The cap closes the drum of a flying ball's spinning core and carries its head. Datum: ball centre, z up, bearings from +x.

- Drum: 27.3 mm bore, rim at z = 13.8. Two bosses end at z = 12.8, radius 11.2, at 117° and 297°, for 1.4 x 5 screws with 2.3 mm heads. A 1.6 mm notch at 236° sets the angle.
- Motor: 7 mm can, 6.4 from the axis at 217°, rear end at z = 18.9. It must not tip or lift, and gives off 1.65 W in the hover, more in a climb.
- Cell: its end at z = 22.4, toward 27°, carries a 2 mm foam pad that wants a squeeze of about a third.
- Head: its neck, 10.2 mm in bore, starts at z = 24.85; its floor rests at z = 29.6, with the same screws at radius 3.2, 27° and 207°, down to z = 25.5.
- Axle: 2 mm, on the ball's axis, right through the cap. Three plugs on leads, up to 3.9 x 4.5 x 1.2, pass up beside it.

Falls of 1.5 m; 300,000 a year.

A PP shell with 0.75 mm walls does this in one moulding, drawn along the axis. It is 27 mm across, slips 1 mm into the drum and rests on the two bosses. Its key finds the notch. The screw heads sink into wells in the sloping shoulder, with 1.4 mm of plastic under them.

Three claws hang from the roof round the motor's rear. They overlap the can by 2.5 mm with 0.1 mm to spare at the side, and stop 0.25 mm above it, so it can't tip or climb. Six slots run up the wall and on to the shoulder to let the warm air out; they widen upward, as the mould opens.

The roof's underside, at z = 23.85 in the middle, squeezes the cell's pad. On top, a low spigot centres the neck and two 2.8 mm posts carry the head's floor. The opening between the posts is 8.4 mm across, less the posts' lugs, and lets the plugs through beside the axle.

CAD program (CadQuery, mm):

```python
"""Drum cap."""

import math
import cadquery as cq

WALL, DRAFT, DEEP_DRAFT, LEAD_IN = 0.75, 0.6, 1, 0.3
SCREW_L = 5
PILOT_D, CLEAR_D, WELL_D, BOSS_D, TIP_ROOM = 1.1, 1.6, 2.5, 2.8, 0.7
DRUM_BOTTOM = -2.1
FLOOR_Z = DRUM_BOTTOM + 1
KEY_AT, KEY_W, KEY_TOP = 236, 1.4, 14.8
HEAD_AT = 27
CAP_R, CAP_BOTTOM, CAP_TOP = 13.5, 12.8, 24.6
CAP_SHOULDER = ((13.35, 21.7), (10.4, 24.3))
CAP_SCREW_R, CAP_SCREW_GRIP = 11.2, 1.4
CAP_VENTS, CAP_VENT_W, CAP_VENT_R, CAP_VENT_BOTTOM = (176, 210, 244, 356, 30, 64), 2.8, 10.1, 18
NECK_R = 6
NECK_FLOOR_Z, NECK_SCREW_R, NECK_SCREW_GRIP = 29.6, 3.2, 0.9
NECK_PASS_R = 4.2  # the leads go through with their plugs on
MOTOR_D = 7
MOTOR_L = 20
MOTOR_AT = 217
CLAWS, CLAW_AT, CLAW_GRIP = 3, 6, 2.5
MODULE = 0.4
PINION_TEETH = 7
GEAR_TEETH = 25
CENTRES = MODULE * (PINION_TEETH + GEAR_TEETH) / 2


def tan(degrees):
    return math.tan(math.radians(degrees))


def turned(outline):
    """An outline of (r, z) revolved about the axle."""
    return cq.Workplane("XZ").polyline(outline).close().revolve(360, (0, 0, 0), (0, 1, 0))


def post(r, tip, root, draft=DRAFT):
    """A drafted boss or core pin: radius r at the height tip, growing toward root."""
    return turned([(0, tip), (r, tip), (r + abs(root - tip) * tan(draft), root), (0, root)])


def bore(d, mouth, end):
    """A parallel hole with a lead-in at its mouth."""
    way = math.copysign(1, end - mouth)
    return turned([(0, mouth), (d / 2 + LEAD_IN * 0.7, mouth), (d / 2, mouth + way * LEAD_IN), (d / 2, end), (0, end)])


def pilot(mouth, end):
    """The drafted hole that a tapping screw cuts its thread in."""
    return post(PILOT_D / 2 - abs(end - mouth) / 2 * tan(DRAFT), end, mouth)


def block(length, width, tip, root, draft=DRAFT):
    """A drafted rib or lug: length by width at the height tip, growing toward root."""
    grown = 2 * abs(root - tip) * tan(draft)
    return (
        cq.Workplane("XY", origin=(0, 0, root))
        .rect(length + grown, width + grown)
        .extrude(tip - root, taper=draft)
    )


def around(body, r, count, start):
    """Copies of a body evenly round the axle."""
    return (
        cq.Workplane("XY")
        .polarArray(r, start, 360, count)
        .eachpoint(lambda loc: body.val().moved(loc))
        .combine()
    )


def pair(body, r, start=0):
    """A body at two places opposite each other in the head's frame."""
    return around(body, r, 2, HEAD_AT + start)


def cap_vent():
    """A slot on +x that runs up the wall and ends round on the shoulder."""
    return (
        cq.Workplane("XY", origin=(0, 0, CAP_VENT_BOTTOM))
        .center(CAP_R, 0)
        .slot2D(2 * (CAP_R - CAP_VENT_R - 0.3), CAP_VENT_W - 0.3)
        .extrude(CAP_TOP - CAP_VENT_BOTTOM, taper=-3)
    )


def cap_outline(inset):
    """The cap's outside, or with inset a surface that far inside it."""
    (r0, z0), (r1, z1) = CAP_SHOULDER
    return [
        (0, CAP_BOTTOM),
        (CAP_R - inset, CAP_BOTTOM),
        (r0 - inset, z0 - inset * 0.5),
        (r1 - inset * 0.4, z1 - inset),
        (NECK_R + 0.3, CAP_TOP - inset),
        (0, CAP_TOP - inset),
    ]


def neck_opening(z, height):
    """The round way through under the neck, less two lugs for the neck's screws."""
    lug = cq.Workplane("XY", origin=(0, 0, z)).slot2D(BOSS_D + 2.4, BOSS_D + 0.4).extrude(height)
    return (
        cq.Workplane("XY", origin=(0, 0, z))
        .circle(NECK_PASS_R)
        .extrude(height)
        .cut(pair(lug, NECK_SCREW_R + 1))
    )


def make_drum_cap():
    motor_top = FLOOR_Z + MOTOR_L
    # steady the motor's rear and hold it down
    claw = block(1.7, WALL, motor_top - CLAW_GRIP, CAP_TOP, DEEP_DRAFT)
    claws = (
        around(claw, MOTOR_D / 2 + 0.35, CLAWS, CLAW_AT)
        .cut(bore(MOTOR_D + 0.2, motor_top - CLAW_GRIP, motor_top + 0.25))
        .translate((CENTRES, 0, 0))
        .rotate((0, 0, 0), (0, 0, 1), MOTOR_AT)
        .intersect(turned(cap_outline(WALL / 2)))
    )

    cap = (
        turned(cap_outline(0))
        .edges("%CIRCLE")
        .filter(lambda e: CAP_BOTTOM + 1 < e.Center().z < CAP_TOP - 0.1)
        .fillet(1.2)
        .cut(turned(cap_outline(WALL)))
    )
    key = block(1.1, KEY_W - 0.1, KEY_TOP, CAP_BOTTOM, 1.5)
    cap = cap.union(key.translate((CAP_R + 0.2, 0, 0)).rotate((0, 0, 0), (0, 0, 1), KEY_AT))

    bosses = pair(post(WELL_D / 2 + 0.7, CAP_BOTTOM, CAP_TOP), CAP_SCREW_R, 90)
    cap = (
        cap.union(bosses.intersect(turned(cap_outline(WALL / 2))))
        .cut(pair(post(WELL_D / 2, CAP_BOTTOM + CAP_SCREW_GRIP, CAP_TOP), CAP_SCREW_R, 90))
        .cut(pair(post(CLEAR_D / 2, CAP_BOTTOM + CAP_SCREW_GRIP, CAP_BOTTOM, 0), CAP_SCREW_R, 90))
    )
    for angle in CAP_VENTS:
        cap = cap.cut(cap_vent().rotate((0, 0, 0), (0, 0, 1), HEAD_AT + angle))

    cap = cap.union(claws)

    # Spigot and posts for the neck
    spigot = NECK_R - WALL - 0.2
    cap = cap.union(
        turned([
            (spigot - 0.7, CAP_TOP),
            (spigot, CAP_TOP),
            (spigot, CAP_TOP + 0.9),
            (spigot - 0.25, CAP_TOP + 1.2),
            (spigot - 0.65, CAP_TOP + 1.2),
        ])
    )
    screw_end = NECK_FLOOR_Z + NECK_SCREW_GRIP - SCREW_L - TIP_ROOM
    return (
        cap.union(pair(post(BOSS_D / 2, NECK_FLOOR_Z, CAP_TOP), NECK_SCREW_R))
        .cut(pair(pilot(NECK_FLOOR_Z, screw_end), NECK_SCREW_R))
        .cut(neck_opening(CAP_TOP - 1, 3))
    )


result = make_drum_cap()
```
